- On top of a robot's arm, two cables from the body and one from the arm's hip motor plug into three panel couplers. This part holds them when the arm's plastic hood is taken off, and closes the gap at the hood's open back.
- Datum: the arm's steel roof and its centre line.
- Couplers: M20 at 26 mm to either side, M12 in the middle, all 100 mm above the roof and facing backward.
- The roof has two M5 threads, 36 mm to either side and 13 mm behind the couplers' wall.
- The hood's inside is 25 mm above the roof and 120 mm to either side. In the middle a narrower cap rises over it, at least 60 mm to either side and 122 mm high. The way up into the cap is a slot in the hood's top, 96 mm wide and open at the back.
- Someone may tug a cable with 150 N.
- Rain, grit; 400 a year.

One bent sheet can be foot, wall and closure together. It is 3 mm S355, laser-cut with its coupler holes, bent once and powder-coated; the two screw holes are drilled.

The wall has the shape of the room. Low wings, 234 mm across and 24 mm high, fill the hood's back with 1 mm left above them. A tongue 92 mm wide rises to 119 mm inside the cap. The coupler holes are 20.5 and 12.5 mm.

The tongue is weakest where it leaves the wings. A 150 N tug acts 76 mm above that line, on 92 by 3 mm: 83 MPa, so a careless pull doesn't bend it.

The foot turns backward and reaches 21 mm from the wall, so both screws can be driven from above before the couplers go in. Its ends are clipped at the corners.

The model, in build123d:

```python
"""Connector plate. x runs across from the arm's centre line, y up with the roof's top at 1050, and z forward from the wall's back face."""

from collections import namedtuple
from build123d import *

UP = (0, 0, 1)
DOWN = (0, 0, -1)
NORTH = (0, 1, 0)
SOUTH = (0, -1, 0)
ON_BASE = (Align.CENTER, Align.CENTER, Align.MIN)
CLEAR = {3: 3.4, 4: 4.5, 5: 5.5, 6: 6.6, 8: 9, 10: 11, 12: 13.5, 14: 15.5, 16: 17.5}  # ISO 273, medium
Holes = namedtuple("Holes", "kind d spots way depth blind pitch", defaults=[None])


def drilled(d, spots, depth, way=UP):
    return Holes("drill", d, spots, way, depth, False)


def grid(xs, ys, z=0):
    return [(x, y, z) for x in xs for y in ys]


def both(v):
    return (-v, v)


def mirrored(half):
    """A whole outline from its right half."""
    return [*half, *[(-x, y) for x, y in reversed(half)]]


COUPLERS = {"Power coupler": 20, "Control coupler": 20, "Encoder coupler": 12}  # their threads
ROOF_Z = 1038
ROOF_T = 12
ROOF_TOP = ROOF_Z + ROOF_T
PLATE_X, PLATE_T, PLATE_HALF, PLATE_TOP, PLATE_FOOT = -290, 3, 46, 1169, 18  # the connector plate stays on the arm when the cover is lifted
PLATE_BEND_Z, PLATE_SCREWS = ROOF_TOP + 2 * PLATE_T, grid((PLATE_X - 13,), both(36))
WING_HALF, WING_TOP, WING_CLIP = 117, 1074, 8  # its wings close the head cover's back over the roof
CAP_LEAD_Z = 1150
CAP_LEAD_YS = (26, -26, 0)
PLATE_HOLES = [drilled(CLEAR[5], [(y, ROOF_TOP, x - PLATE_X) for x, y, _ in PLATE_SCREWS], PLATE_T, NORTH)]


def pilot(holes):
    """Diameter and depth of the drill that goes before a tap or reamer."""
    if holes.kind == "tap":
        return round(holes.d - holes.pitch, 1), holes.depth + 3 * holes.pitch
    return holes.d - 0.2, holes.depth + 2


def drill(patterns):
    """Cuts hole patterns into the part that is being built."""
    for holes in patterns:
        with Locations(*[Plane(spot, z_dir=holes.way).location for spot in holes.spots]):
            Cylinder(holes.d / 2, holes.depth, align=ON_BASE, mode=Mode.SUBTRACT)
            if holes.blind:
                d, depth = pilot(holes)
                Cylinder(d / 2, depth, align=ON_BASE, mode=Mode.SUBTRACT)


def flange(edge, thickness, radius, angle, length, half, clip=0):
    """A bend and its leg. The edge plane lies on the sheet's inner face, with x outward and z the way the leg turns."""
    with BuildPart() as leg:
        with BuildSketch(Plane.YZ):
            Rectangle(2 * half, thickness, align=(Align.CENTER, Align.MAX))
        revolve(axis=Axis((0, 0, radius), SOUTH), revolution_arc=angle)
        with BuildSketch(Plane(Pos(0, 0, radius) * Rot(0, -angle, 0) * Pos(0, 0, -radius))):
            Polygon((0, -half), (length, clip - half), (length, half - clip), (0, half), align=None)
        extrude(amount=-thickness)
    return edge.location * leg.part


def connector_face():
    with BuildSketch() as face:
        Polygon(*mirrored([(WING_HALF, PLATE_BEND_Z), (WING_HALF, WING_TOP), (PLATE_HALF, WING_TOP), (PLATE_HALF, PLATE_TOP)]), align=None)
        _, shoulders, top = face.vertices().group_by(Axis.Y)
        fillet([*top, *[v for v in shoulders if abs(v.X) > PLATE_HALF + 1]], 5)
        for y, d in zip(CAP_LEAD_YS, COUPLERS.values()):
            with Locations((y, CAP_LEAD_Z)):
                Circle(d / 2 + 0.25, mode=Mode.SUBTRACT)
    return face.sketch


with BuildPart() as plate:
    extrude(connector_face(), PLATE_T)
    add(flange(Plane((0, PLATE_BEND_Z, 0), SOUTH, DOWN), PLATE_T, PLATE_T, 90, PLATE_FOOT, WING_HALF, WING_CLIP))
    drill(PLATE_HOLES)

result = plate.part
```
